We need the piece that holds the mower's rear battery box to the frame, one each side, 800 a year. Take as datum the top of the frame's cross tube, on the line of the box's front face. The tube is mild steel, 40 mm square with 5 mm corners, and its front face lies 12 mm ahead of the datum. The box's 2 mm front wall has two 9 mm holes for M8 screws, one above the other, 26 and 76 mm up. The screws go in from inside the box, and nobody can reach a nut on the far side. The full box weighs 25 kg, centred 70 mm behind its front face; allow three times its weight for jolts. Stay within 20 mm outboard of the hole line, 12 mm ahead of the datum and 109 mm high, where a cable gland begins. It lives in rain and mud.

Nobody can hold a nut, so the bracket carries the threads. An upright plate on the tube does the whole job: laser-cut S235, tapped M8 in two places, welded at its foot and coated with the frame. The seam runs along the foot's front and its inboard end. The outboard end stays bare, because it has only 2 mm to the limit and a 3 mm fillet would pass it; the back stays bare too, because the box stands right against it and a seam there would hold it off.

The load sets the thickness. Three times 25 kg at 70 mm gives 51.5 N m, or 26 N m per bracket if the tube's support under the box is ignored. The plate is 36 mm wide. At the lower hole, 8 mm of thickness leaves 299 mm³ of section modulus and 86 MPa. A 4 mm plate would reach about 345 MPa and yield, and would hold only about three turns of M8 thread.

The width leaves 2 mm to the outboard limit. The height of 94 mm puts 18 mm of metal above the upper hole's centre and stays 15 mm below the gland. The top corners are rounded to 10 mm.

CAD program (OpenSCAD, mm):

```openscad
// Box bracket. The origin is the brief's datum, on the hole line; y points up and z ahead. BOX_BOTTOM, the tube's top, and BOX_BOLT_Z are heights above the ground.

$fn = 96;

TAPPED_T = 8;  // plates that are tapped M8
BOX_BOTTOM = 276;
BOX_BOLT_Z = [302, 352];
BOX_BRACKET_W = 40;
BOX_BRACKET_H = 94;
CORNER_R = 10;
BOLT_D = 8;
eps = 0.01;

half = BOX_BRACKET_W / 2 - 2;

module outline() {
    hull() {
        translate([-half, 0])
            square([2 * half, BOX_BRACKET_H - CORNER_R]);
        for (x = [-1, 1] * (half - CORNER_R))
            translate([x, BOX_BRACKET_H - CORNER_R])
                circle(r = CORNER_R);
    }
}

module holes(points, d, depth) {
    for (p = points)
        translate([p[0], p[1], -eps])
            cylinder(d = d, h = depth + 2 * eps);
}

difference() {
    linear_extrude(TAPPED_T)
        outline();
    holes([for (z = BOX_BOLT_Z) [0, z - BOX_BOTTOM]], BOLT_D, TAPPED_T);
}
```
